A bare heating coil runs at 1,250 °C inside fibre insulation. Small insulators, set side by side in six straight rows of 68, keep its turns apart and stop the crown from sagging. Radii are from the coil's axis.

- Wire: 7.5 mm, mean radius 98.5 mm, pitch 11 mm. One turn weighs 1.9 N.
- The wire's radius grows 1.9 mm when hot and about 2 mm more with age.
- Insulators go in from outside, between turns that are already wound and can spring apart slightly.
- Fibre strips lie on both sides of each row, from radius 108.2 to 127.2 mm. They are cut to suit the insulator, which must not fall inward between them.
- Another fibre layer covers the row at 127.2 mm.
- The passage inside radius 80 mm stays free.
- Quantity: 122,400 a year.

With more than 120,000 a year, one shape has to serve every place. It is die-pressed from alumina through its thickness and fired.

Each side carries half a slot, so two neighbours enclose one turn. The slot is 8 mm wide and leaves the wire 4 mm to move outward. Its mouth narrows to 6 mm, and these lips hold up the crown. The tip is 5 mm wide against a 3.5 mm gap between turns, so the turns spring 1.5 mm apart as it goes in. Its corners are rounded to 1 mm for that.

The body is 10.85 mm wide. The remaining 0.15 mm takes its own hot growth of about 0.11 mm. Firing scatter can use up this gap, so the mean width of each batch needs control.

The stem is 6 mm thick. From radius 118 to 126 mm it flares to 13 mm, a dovetail that hangs between the fibre strips. The flat top, at 127 mm, is 0.2 mm below the covering layer at mid-width and just clears it at the corners.

The part in CadQuery (millimetres):

```python
"""Spacer. Half a slot on each side. The rounded tip springs two turns apart as it is pushed in."""

import cadquery as cq

SHELL_R = 150
SHEET = 0.8
WIRE, COIL_R, PITCH = 7.5, 98.5, 11
SPACER_T, TIP_R, TIP_CORNER = 6, 94, 1
SLOT, MOUTH = 8, 6  # the lips at the mouth carry the crown of the coil
GROWTH = 4  # the coil's radius grows 1.9 when hot, and 1 more for each 1% that the wire lengthens with age
SPACER_GAP = 0.15  # a spacer grows 0.11 when hot
DOVETAIL_W, DOVETAIL_R, SPACER_TOP = 13, (118, 126), 127
BLANKET_T = 12
INSIDE_R = SHELL_R - SHEET
BLANKET_R = INSIDE_R - BLANKET_T


def row_section():
    """A spacer row seen along the bore."""
    side = [(SPACER_T / 2, TIP_R), (SPACER_T / 2, DOVETAIL_R[0]), (DOVETAIL_W / 2, DOVETAIL_R[1]), (DOVETAIL_W / 2, BLANKET_R)]
    return cq.Workplane("XZ").polyline(side + [(-x, z) for x, z in reversed(side)]).close()


mouths = (
    cq.Workplane("YZ", origin=(0, 0, TIP_R))
    .rarray(PITCH, 1, 2, 1)
    .rect(MOUTH, SLOT)
    .extrude(DOVETAIL_W, both=True)
)
slots = (
    cq.Workplane("YZ", origin=(0, 0, COIL_R + GROWTH / 2))
    .rarray(PITCH, 1, 2, 1)
    .slot2D(WIRE + GROWTH, SLOT, 90)
    .extrude(DOVETAIL_W, both=True)
)

spacer = (
    cq.Workplane("YZ", origin=(0, 0, TIP_R))
    .rect(PITCH - SPACER_GAP, SPACER_TOP - TIP_R, centered=(True, False))
    .extrude(DOVETAIL_W, both=True)
    .cut(mouths)
    .cut(slots)
    .faces("<Z")
    .edges("|X")
    .fillet(TIP_CORNER)
    .intersect(row_section().extrude(PITCH, both=True))
)

result = spacer
```
